This arm carries a specimen slide in vacuum. x runs outward from its foot; y and z are from the tilt axis.

- **Foot:** four M4 at (±47, -108), (±12, -118.5); 4 mm dowels at (±40, -113).
- **Fixed rails:** 175 x 8 x 8 mm, backs at y ±59, undersides at z -100, M3 every 25 mm from x 12.5, y ±55.5. Push the near (-y) one sideways for preload. Moving rails run inside them, equally low.
- **Slide's nut:** down to z -112 within y ±10. The slide's switch lug hangs to z -111.5 at y -29 to -17, and its far edge slopes up at 45 degrees from (58, -91.5) to (71.5, -78).
- **On a face at z -113:** 4 mm stop pin at (85, 18), taking 100 N; M2 switch holes at x 5.2 and 126.8, y -18.25 and -27.75.
- **Far side:** 8 mm terminal block, x 139 to 147, seated at y 70, M3 at z -90.
- **Cable clips:** M3 in the near side at x 25, z -97; M4 in the outer end at (-42, -109) and (46, -110).

Stay within 125 mm of the axis, and within 93 mm sideways when the underside swings 16 degrees to the far side. Load: 2.2 kg, 136 mm out. 30 a year, three-axis mills.

The swing limit shapes the outside. The underside is part of a 125 mm cylinder about the tilt axis, which gives the most depth that may pass. The far flank leans 16 degrees, so it stands plumb at the end of the swing.

Aluminium 6061 keeps the tilting mass low, and 2.2 kg hardly stresses it; stiffness counts. A trough along the top has its floor at z -113, 1 mm under the nut, with 12 mm of metal below at the middle.

The fixed rails sit on pads 0.5 mm high, so the moving rails beside them run clear. Both pads are milled in one clamping. Seven M3 set screws through the near wall push that rail in to set the preload.

The dowel holes are reamed 9 mm deep. An 8.2 mm slot in the far wall keys the 8 mm terminal block, so one screw holds it.

The model, in FreeCAD:

```python
"""Arm, the outer part of the tilting cradle. Its foot is at x = 57 here, which is the brief's x = 0; y and z are from the tilt axis."""

import math
import FreeCAD as App
import Part
from FreeCAD import Vector

XP, XM, YP, YM, ZM = Vector(1, 0, 0), Vector(-1, 0, 0), Vector(0, 1, 0), Vector(0, -1, 0), Vector(0, 0, -1)
AXIS_Y, AXIS_Z = 64, 183
Z_RANGE, TILT_RANGE, X_RANGE = (-39, 2), (-16, 91), (-32, 70)  # between the hard stops
PITCH = {2: 0.4, 2.5: 0.45, 3: 0.5, 4: 0.7, 5: 0.8, 6: 1}
UNDER = 0.02
LEAD_IN = 0.3
DOOR_H = 290
RECESS_W = 318
RECESS_H = 258
DOOR_MID = DOOR_H / 2
FLOOR_Z = DOOR_MID - RECESS_H / 2
RAIL = 8
RAIL_PITCH = 25
RAIL_HOLE = RAIL / 2 - 3.5
RAIL_RELIEF = 0.5
X_RAIL_Y = 55
X_RAIL_L = 175
X_RAIL_MID = 144.5
SPLIT_X = 57
TIP_X = 232
SWING_R, SWING_Y = AXIS_Z + Z_RANGE[0] - FLOOR_Z - 3, RECESS_W / 2 - AXIS_Y - 2  # at the hard stops the keel is 3 and the far flank 2 inside the chamber's mouth
UPRIGHT_Y = 77
LOW_TILT = math.radians(TILT_RANGE[0])
FLANK, FLANK_RUN = SWING_Y / math.cos(LOW_TILT), math.tan(-LOW_TILT)  # the far flank stands plumb at the lower tilt stop
FLANK_DROP = math.sqrt(SWING_R**2 - SWING_Y**2)
KEEL = [(-56, -math.sqrt(SWING_R**2 - 56**2)), (0, -SWING_R),
        (SWING_Y * math.cos(LOW_TILT) + FLANK_DROP * math.sin(LOW_TILT), SWING_Y * math.sin(LOW_TILT) - FLANK_DROP * math.cos(LOW_TILT))]  # an arc: nothing of the cradle lies further from the tilt axis
RAIL_Z, DECK_TOP, ARM_FLOOR, ARM_SIDE, ARM_TOP = -100, -92, -113, -64, -78
RAIL_BACK = X_RAIL_Y + RAIL / 2
RAIL_PAD, TROUGH_LEDGE = X_RAIL_Y - RAIL / 2 - 1, RAIL_Z - RAIL_RELIEF
TROUGH = [(-RAIL_BACK, DECK_TOP), (-RAIL_BACK, TROUGH_LEDGE), (-36, TROUGH_LEDGE), (-36, ARM_FLOOR), (24, ARM_FLOOR), (48, TROUGH_LEDGE), (RAIL_BACK, TROUGH_LEDGE),
          (RAIL_BACK, DECK_TOP)]  # a cutter from above leaves the trough's corners sharp
ARM_SCREWS = [(-47, -108), (47, -108), (-12, -118.5), (12, -118.5)]
ARM_DOWELS = [(-40, -113), (40, -113)]
X_STOP_Y, X_LUG = 18, ((102, 106), (-29, -17), (-111.5, -97))
CLIP_SCREWS = [((82, ARM_SIDE, -97), YM), ((TIP_X, -42, -109), XP), ((TIP_X, 46, -110), XP)]
TERMINAL_X = (196, 204)
TERMINAL_SEAT = 70
TERMINAL_KEY = (TERMINAL_X[0] - 0.1, TERMINAL_X[1] + 0.1)  # its seat in the arm
TERMINAL_SCREW = (sum(TERMINAL_X) / 2, TERMINAL_SEAT, -90)
TIP_HOLE, WALL_HOLE = (TIP_X, 67.5, -89), (210, UPRIGHT_Y, -83.5)
CAR_X = (64, 176)
SWITCH_PITCH = 9.5
PLUNGER_X = -2.5
PLUNGER_FREE = 9.3
PRESSED = 1.5
SWITCHES = {  # plunger's tip on the mounting face, the way it points, the way the case's middle lies
    "x low": (Vector(X_LUG[0][0] + X_RANGE[0] + PRESSED, -20.5, ARM_FLOOR), XP, YM),
    "x high": (Vector(X_LUG[0][1] + X_RANGE[1] - PRESSED, -20.5, ARM_FLOOR), XM, YM)}


def row(length, middle=0.0):
    """The screw holes of a rail."""
    return [middle - length / 2 + RAIL_PITCH * (k + 0.5) for k in range(round(length / RAIL_PITCH))]


def switch_middle(name):
    tip, push, side = SWITCHES[name]
    return tip - push * PLUNGER_FREE - side * PLUNGER_X


def switch_holes(*names):
    return [switch_middle(name) + SWITCHES[name][2] * (k * SWITCH_PITCH / 2) for name in names for k in (-1, 1)]


X_RAIL_SCREWS = [(x, y, RAIL_Z) for y in (-X_RAIL_Y - RAIL_HOLE, X_RAIL_Y + RAIL_HOLE) for x in row(X_RAIL_L, X_RAIL_MID)]
ARM_GRUBS = [(x, ARM_SIDE, RAIL_Z + RAIL / 2) for x in row(X_RAIL_L, X_RAIL_MID)]


def block(xs, ys, zs):
    return Part.makeBox(xs[1] - xs[0], ys[1] - ys[0], zs[1] - zs[0], Vector(xs[0], ys[0], zs[0]))


def holes(points, way, *steps):
    """Stepped holes that start at the points and run along way; a step is a diameter and its depth."""
    return [Part.makeCylinder(d / 2, depth, Vector(*p), way) for p in points for d, depth in steps]


def tapped(points, way, d, depth):
    """Blind threads, with the tap drill's hole below them."""
    return holes(points, way, (d, depth), (d - PITCH[d], depth + 2.5 * PITCH[d]))


def lead_in(points, way, d, size=LEAD_IN):
    return [Part.makeCone(d / 2 + size, d / 2, size, Vector(*p), way) for p in points]


def reamed(points, way, d, depth):
    """Reamed or bored holes with a chamfered mouth."""
    return holes(points, way, (d, depth)) + lead_in(points, way, d)


X_STOP_PIN = (CAR_X[0] + 6 + X_RANGE[1] + 2, X_STOP_Y, ARM_FLOOR)
ARM_SECTION = [KEEL[-1], (FLANK + ARM_TOP * FLANK_RUN, ARM_TOP), (RAIL_BACK + ARM_TOP - DECK_TOP, ARM_TOP), *reversed(TROUGH), (ARM_SIDE, DECK_TOP), (ARM_SIDE, -104), KEEL[0]]

sides = Part.makePolygon([Vector(SPLIT_X, y, z) for y, z in ARM_SECTION])
keel = Part.Arc(*[Vector(SPLIT_X, y, z) for y, z in KEEL]).toShape()
arm = Part.Face(Part.Wire(sides.Edges + [keel])).extrude(XP * (TIP_X - SPLIT_X))
for span in ((-RAIL_BACK, -RAIL_PAD), (RAIL_PAD, RAIL_BACK)):  # under the fixed rails; the moving ones run clear
    arm = arm.fuse(block((SPLIT_X, TIP_X), span, (TROUGH_LEDGE, RAIL_Z)))
arm = arm.removeSplitter()

cutters = [
    *tapped(X_RAIL_SCREWS, ZM, 3, 7),
    *holes(ARM_GRUBS, YP, (3, -ARM_SIDE - RAIL_BACK)),
    *tapped([(SPLIT_X, *p) for p in ARM_SCREWS], XP, 4, 9.5),
    *reamed([(SPLIT_X, *p) for p in ARM_DOWELS], XP, 4, 9),
    *reamed([X_STOP_PIN], ZM, 4 - UNDER, 8),
    *tapped(switch_holes("x low", "x high"), ZM, 2, 4.6),
    *holes([CLIP_SCREWS[0][0]], YP, (3, -ARM_SIDE - RAIL_BACK)),
    *tapped([p for p, _ in CLIP_SCREWS[1:]], XM, 4, 7),
    block(TERMINAL_KEY, (TERMINAL_SEAT, UPRIGHT_Y), (ARM_FLOOR, ARM_TOP)),  # keys the terminal block
    *tapped([TERMINAL_SCREW], YM, 3, 5.8),
    *holes([TIP_HOLE], XM, (3.4, 6)),
    *holes([WALL_HOLE], YM, (2.5, 12)),
]
for cutter in cutters:
    arm = arm.cut(cutter)

result = arm.removeSplitter()
Part.show(result)
```
